When our chamber door has swung 90° it must stop firmly, away from its glass. Seen from above, the datum is the window's centre on the door's front; x runs toward the hinge, y backward. The hinge axis is at x 95, y 6.5. The door is 12 mm thick, ends at x 102.5 and has M3 threads in its back at x 80, 9 mm above and below centre. A seal plate covers its back up to x 70. The fixed hinge bracket has a notch 36 mm high, whose floor lies at x 84.5 from y 18 to y 33. A user may push the open door with 20 N at its far edge, 177 mm from the hinge. 60 a year.

The notch's floor is 10.5 mm from the hinge axis, and so is a face 5 mm behind the door's back. A flat 5 mm bar on that back therefore lands on the floor at 90°.

I mill it from 6061 and leave it bare. It runs from x 74, clear of the seal plate, to x 121.5. That is 26.5 mm past the hinge and uses the notch's whole depth. At 32 mm wide it has 2 mm of room above and below.

If only the tip touches, 20 x 177 / 26.5 = 134 N acts 19 mm beyond the door's edge. On 32 x 5² / 6 = 133 mm³ the stress is 19 MPa. Two countersunk M3 screws hold the inner end, with their heads below the face that swings past the bracket.

The part in FreeCAD (millimetres):

```python
"""Door stop. A tail on the door's back, which swings into the hinge bracket's notch.

Here y = 0 is the door's back, 12 mm behind the brief's datum; x and z are the same."""

import FreeCAD as App
import Part
from FreeCAD import Vector

FRONT = Vector(0, -1, 0)
SIDES = (-1, 1)
CLEAR = {2: 2.2, 3: 3.4, 4: 4.5, 5: 5.5, 6: 6.6, 8: 9}
HINGE_X = 95
HINGE_Y = 6.5
FITTING_BACK = 33
DOOR_STOP_START, DOOR_STOP_END, DOOR_STOP_W, DOOR_STOP_T = 74, HINGE_X + FITTING_BACK - HINGE_Y, 32, 5
DOOR_STOP_SCREWS = [(80, s * 9) for s in SIDES]


def countersink(shape, points, way, d, depth):
    """Clearance holes for ISO 10642 heads."""
    for p in points:
        shape = shape.cut(Part.makeCylinder(CLEAR[d] / 2, depth, p, way))
        shape = shape.cut(Part.makeCone(1.12 * d, d / 2, 0.62 * d, p, way))
    return shape


stop = Part.makeBox(DOOR_STOP_END - DOOR_STOP_START, DOOR_STOP_T, DOOR_STOP_W,
                    Vector(DOOR_STOP_START, 0, -DOOR_STOP_W / 2))
corners = [e for e in stop.Edges if e.BoundBox.YLength > DOOR_STOP_T / 2]
stop = stop.makeFillet(3, corners)
stop = countersink(stop, [Vector(x, DOOR_STOP_T, z) for x, z in DOOR_STOP_SCREWS], FRONT, 3, DOOR_STOP_T)

result = stop
Part.show(result)
```
